Three rollers guide a carriage along a carbon-fibre rail 10 mm square, and also keep it from rolling over. Each axle stands 11 mm from the rail's middle, between plates 16 mm apart, with a 0.5 mm thrust washer at either end. The roller turns on two needle bearings, each 10 mm outside and 7 mm long, pressed into it. When the user leans on the cane, the rail's edge presses on the running surface with up to 1,100 N, and sideways with up to 160 N. At the outer end of the travel, the end cap of the rail comes to 8.2 mm from the front roller's axle. Nothing else comes within 9.5 mm of an axle. Nine are needed a year, for dry rooms.

The rail's face is 11 − 5 = 6 mm from the axle, so the tread is 12 mm in diameter. Around a 10 mm bearing that leaves a wall of only 1 mm. In plastic such a wall would creep and let go of the bearings, so I turn the roller from aluminium, and anodise it because bare aluminium corrodes against carbon.

Flanges of 16 mm diameter overlap the rail by 2 mm and stay inside the free space, though at the end cap only by 8.2 − 8 = 0.2 mm, so they can't grow. They are 2.25 mm thick, with a groove of 10.2 mm between them, 0.2 mm wider than the rail.

The length is 16 − 2 × 0.5 − 0.3 = 14.7 mm, with 0.3 mm as end play. The bearings take 14 mm of it and sit 0.2 mm below each end, so the roller rubs on the washers and the bearings don't. Tread and bore are cut in one chucking, which keeps them concentric.

CAD program (FreeCAD, mm):

```python
"""Roller."""

import FreeCAD as App
import Part
from FreeCAD import Vector

ROLLER_BEARING = (6, 10, 7)  # drawn cup needle bearing HK0607: bore, outside, width
LEAD_IN = 0.3
CUP_TIGHT = 0.02  # R7, for a drawn cup in aluminium
ROLLER_SEAT = ROLLER_BEARING[1] - CUP_TIGHT
ROLLER_D = 12
ROLLER_FLANGE_D = 16
ROLLER_GROOVE = 10.2
ROLLER_L = 14.7
Z = Vector(0, 0, 1)


def turned(profile):
    """The half section (radius, z) of a round piece, ready to revolve about Z."""
    points = [Vector(r, 0, z) for r, z in profile]
    return Part.Face(Part.makePolygon(points + points[:1]))


ROLLER_CHEEK = (ROLLER_L - ROLLER_GROOVE) / 2
ROLLER_PROFILE = [(ROLLER_SEAT / 2, LEAD_IN), (ROLLER_SEAT / 2 + LEAD_IN, 0),
                  (ROLLER_FLANGE_D / 2, 0), (ROLLER_FLANGE_D / 2, ROLLER_CHEEK),
                  (ROLLER_D / 2, ROLLER_CHEEK), (ROLLER_D / 2, ROLLER_L - ROLLER_CHEEK),
                  (ROLLER_FLANGE_D / 2, ROLLER_L - ROLLER_CHEEK), (ROLLER_FLANGE_D / 2, ROLLER_L),
                  (ROLLER_SEAT / 2 + LEAD_IN, ROLLER_L), (ROLLER_SEAT / 2, ROLLER_L - LEAD_IN)]

roller = turned(ROLLER_PROFILE).revolve(Vector(0, 0, 0), Z, 360)

result = roller
Part.show(result)
```
